This lower housing of a countertop waffle baker encloses the mains wiring and carries the baking head's supports; from the middle of its rear bottom edge (x sideways, y forward, z up) its deck lies at z 80. M4 screws hold a tower at x ±105, y 22 and 62, and x 0, y 68, and a post at x ±11, y 360; the deck also takes a 20 mm grommet at (30, 24), a terminal block screwed at (−69, 40) and (−31, 40) and a cable clip at (41, 48), while a bottom plate screws on at x ±117, y 70 and 310. The front takes two controls at x 0 and −80, z 36 (10 mm hole, M4 screws 28 apart), a 22 × 30 switch at (73, 27) and a 10 mm lamp at (73, 58); the rear an M16 gland at (−64, 41) and M4 earth stud at (−96, 43); the −x side a 12.7 mm fuse holder at y 70, z 41; 3,000 a year, splashed and wiped daily.

The housing needs a smooth, wipeable outside and many accurate holes, but 3,000 a year does not call for press tools. I laser cut it from 1 mm stainless 430 and fold it into an open-bottomed box, 250 × 380 × 80 mm. All bends share a 1 mm inside radius, so one tool setting serves.

Deck and walls are one blank, which leaves no seam on top where batter lands. At each corner a 12 mm tab on the side wall lies behind the end wall. Two plug welds through 2.5 mm holes hold each corner, eight in all. Folding leaves a relief at each top corner, about 2 × 3 mm in the deck and 5 mm down to the tab, and splashes could run through it to the mains wiring. So all four are filled with TIG weld over a copper backing and ground flush with the bends.

The side walls turn inward by 15 mm at the bottom. These returns stiffen the long edges and give the bottom plate's screws their 3.2 mm pilot holes. The tower and post screws pass up through 4.5 mm clearance holes in the deck, so their heads stay inside. The tower covers its nuts, but the post's two nuts and screw ends stand on its foot outside, where dough can catch and must be wiped off.

CAD program (FreeCAD, mm):

```python
"""Base. Folded box, with tabs on its sides."""

import math

import FreeCAD as App
import Part
from FreeCAD import Vector

SHEET = 1
BEND = 2 * SHEET                            # room that a bend takes
WIDTH = 250
LENGTH = 380
BASE_H = 80
RETURN = 15
WELD_X, WELD_Z, WELD_D = 118.5, (8, 36), 2.5            # plug welds at the base's corners
TOWER_SCREWS = [(s * 105, y) for s in (1, -1) for y in (22, 62)] + [(0, 68)]
BOTTOM_SCREWS = [(s * 117, y) for s in (1, -1) for y in (70, 310)]
GLAND_AT = (-64, 41)
EARTH_AT = (-96, 43)
GROMMET_AT, CLIP_AT, BLOCK_AT, BLOCK_SCREWS = (30, 24), (41, 48), (-50, 40), 38
FUSE_AT, FUSE_D = (-WIDTH / 2, 70, 41), 12.7
SWITCH_AT, LAMP_AT, SWITCH_CUT, LAMP_D = (73, 27), (73, 58), (22, 30), 10   # on the front face
DIALS = [(0, 36), (-80, 36)]
DIAL_SCREWS = 28
TAPPING_PILOT = 3.2
M4_CLEAR = 4.5
POST_Y = 373
POST_SCREWS = [(11, -13), (-11, -13)]
X, Y, Z = Vector(1, 0, 0), Vector(0, 1, 0), Vector(0, 0, 1)
UPRIGHT = App.Rotation(X, 90)
BOTTOM = App.Placement()
TOP = App.Placement(Vector(0, 0, BASE_H), App.Rotation())
REAR = App.Placement(Vector(0, 0, 0), UPRIGHT)
FRONT = App.Placement(Vector(0, LENGTH, 0), UPRIGHT)


def flange(corner, inward, rise, width, height, t=SHEET):
    """A square flange with its bend; corner is the middle of the outside corner line."""
    outer = 2 * t - 2 * t * math.sqrt(0.5)
    inner = 2 * t - t * math.sqrt(0.5)
    along = inward.cross(rise)
    start = Vector(*corner) - along * (width / 2)

    def at(a, b):
        return start + inward * a + rise * b

    profile = Part.Wire([
        Part.Arc(at(2 * t, 0), at(outer, outer), at(0, 2 * t)).toShape(),
        Part.makeLine(at(0, 2 * t), at(0, height)),
        Part.makeLine(at(0, height), at(t, height)),
        Part.makeLine(at(t, height), at(t, 2 * t)),
        Part.Arc(at(t, 2 * t), at(inner, inner), at(2 * t, t)).toShape(),
        Part.makeLine(at(2 * t, t), at(2 * t, 0)),
    ])
    return Part.Face(profile).extrude(along * width)


def holes(plane, places, d, depth=3):
    axis = plane.Rotation.multVec(Z)
    return [
        Part.makeCylinder(d / 2, 2 * depth, plane.multVec(Vector(x, y, -depth)), axis)
        for x, y in places
    ]


# The tabs are plug welded behind the end walls
inset = SHEET + 0.1
side = LENGTH - 2 * (inset + BEND)
plate = Part.makeBox(
    WIDTH - 2 * BEND, LENGTH - 2 * BEND, SHEET, Vector(BEND - WIDTH / 2, BEND, BASE_H - SHEET)
)
parts = []
for y, inward in ((0, Y), (LENGTH, Y * -1)):
    parts.append(flange((0, y, BASE_H), inward, Z * -1, WIDTH - 2 * BEND, BASE_H))
for s in (1, -1):
    x = s * WIDTH / 2
    parts.append(flange((x, LENGTH / 2, BASE_H), X * -s, Z * -1, side, BASE_H - BEND))
    parts.append(flange((x, LENGTH / 2, 0), Z, X * -s, side - 6, RETURN))
    for y, inward in ((inset, Y), (LENGTH - inset, Y * -1)):
        parts.append(flange((x, y, BASE_H / 2), inward, X * -s, BASE_H - 10, 12))

# TIG welds fill the top corners' reliefs down to the tabs, ground flush with the bends
corners = [(s * WIDTH / 2, y) for s in (1, -1) for y in (0, LENGTH)]
rounded = Part.makeBox(WIDTH, LENGTH, BASE_H, Vector(-WIDTH / 2, 0, 0))
rounded = rounded.makeFillet(
    BEND, [e for e in rounded.Edges if e.BoundBox.ZMax > BASE_H / 2]
)
for x, y in corners:
    relief = Part.makeBox(
        2 * BEND, 2 * (inset + BEND), 10, Vector(x - BEND, y - inset - BEND, BASE_H - 5)
    )
    parts.append(relief.common(rounded))
base = plate.multiFuse(parts).removeSplitter()

block_screws = [(BLOCK_AT[0] + s * BLOCK_SCREWS / 2, BLOCK_AT[1]) for s in (1, -1)]
cuts = (
    holes(TOP, TOWER_SCREWS, M4_CLEAR)
    + holes(TOP, [(x, POST_Y + y) for x, y in POST_SCREWS], M4_CLEAR)
    + holes(TOP, block_screws + [CLIP_AT], TAPPING_PILOT)
    + holes(TOP, [GROMMET_AT], 20)
    + holes(BOTTOM, BOTTOM_SCREWS, TAPPING_PILOT)
    + holes(REAR, [GLAND_AT], 16.2)     # M16 cable gland
    + holes(REAR, [EARTH_AT], M4_CLEAR)
    + holes(App.Placement(Vector(*FUSE_AT), App.Rotation(Y, 90)), [(0, 0)], FUSE_D)
)

welds = [(s * WELD_X, z) for s in (1, -1) for z in WELD_Z]
for y in (SHEET / 2, LENGTH - SHEET / 2):
    cuts += holes(App.Placement(Vector(0, y, 0), UPRIGHT), welds, WELD_D, SHEET / 2)

# Switch, lamp and dial holes of the front face
dial_screws = [(x + s * DIAL_SCREWS / 2, z) for x, z in DIALS for s in (1, -1)]
cuts.append(Part.makeBox(
    SWITCH_CUT[0], 6, SWITCH_CUT[1],
    Vector(SWITCH_AT[0] - SWITCH_CUT[0] / 2, LENGTH - 3, SWITCH_AT[1] - SWITCH_CUT[1] / 2),
))
cuts += holes(FRONT, [LAMP_AT], LAMP_D)
cuts += holes(FRONT, DIALS, 10)
cuts += holes(FRONT, dial_screws, M4_CLEAR)

result = base.cut(cuts).removeSplitter()
Part.show(result)
```
